Picking up static-sensitive parts of up to 8.2 x 8.2 x 4 mm and 1 g by vacuum is this tip's job. Measured up from the part's top face, the hollow steel shaft that carries it ends at 5 mm; the shaft is 2.99 mm across with a 1 mm bore, tapers to 2.39 mm over its last 0.9 mm, and has an O-ring 3.2 mm outside at 6.4 to 7.1 mm that both seals and holds. At 10 mm the shaft widens to a 4 mm collar. From 9 mm up a 5.4 mm bore surrounds it, in which it turns and can yield 1 mm upward. A 2 mm mesh disc, 0.3 mm thick, must sit in the air path. Worst-case vacuum is 400 mbar, while the part is lifted at 100 m/s² or pushed sideways at 22 m/s². Neighbouring tips stand 10.7 mm away at the shaft's end. Operators change tips by hand, and the yearly need is 20,000.

At 20,000 a year a small mould pays, and a conductive acetal bleeds charge from the part. Pins from both halves form the bore.

The mouth opens to 2.2 mm: 3.8 mm² x 0.04 N/mm² = 0.15 N, above the 0.11 N that lifting 1 g takes. With friction of 0.2 that resists 0.03 N, against 0.022 N for 1 g. Above the mouth the bore narrows to 1 mm, like the shaft's.

The socket is moulded at 2.8 mm and reamed to 3 mm, because the fit decides how true the tip stands. The ream stops at 5.55 mm, leaving the floor as moulded for the shaft to seat on. In the reamed bore the O-ring is squeezed by a fifth of its 0.5 mm cord. A lead-in at the rim lets it enter unhurt.

The mesh presses into a 1.9 mm recess in the floor. An 8.4 mm flange surrounds the body and clears the next tip. The hub above it ends at 9.9 mm, 0.1 mm short of the shaft's collar. It is 4.8 mm across at the rim, and keeps 0.25 mm all round in the 5.4 mm bore even when the shaft yields.

The model, in OpenSCAD:

```openscad
// Nozzle.

$fn = 96;
eps = 0.01;

MR63_BORE = 3;
NOSE = 5;
NOZZLE_MOUTH = 2.2;
NOZZLE_FLANGE = 5.7;
NOZZLE_HUB = 9.9;
FILTER_D = 2;
FILTER_T = 0.3;
NOZZLE_SOCKET_DEPTH = NOZZLE_HUB - NOSE - 0.55;  // squeezes the O-ring by a fifth
FILTER_SEAT = FILTER_D - 0.1;
SOCKET_CORE = MR63_BORE - 0.2;
NOZZLE = [
    [NOZZLE_MOUTH / 2, 0],
    [1.4, 0],
    [1.45, 4],
    [4.2, 4.5],
    [4.2, NOZZLE_FLANGE],
    [2.5, NOZZLE_FLANGE],
    [2.4, NOZZLE_HUB],
    [1.75, NOZZLE_HUB],
    [SOCKET_CORE / 2, NOZZLE_HUB - 1],
    [SOCKET_CORE / 2, NOSE],
    [FILTER_SEAT / 2, NOSE],
    [FILTER_SEAT / 2, NOSE - FILTER_T],
    [0.5, NOSE - FILTER_T],
    [0.5, 1.2]
];

module rod(d, z0, z1) {
    translate([0, 0, z0])
        cylinder(d = d, h = z1 - z0);
}

module nozzle_moulding() {
    rotate_extrude()
        polygon(NOZZLE);
}

difference() {
    nozzle_moulding();
    rod(MR63_BORE, NOZZLE_HUB - NOZZLE_SOCKET_DEPTH, NOZZLE_HUB + eps);
}
```
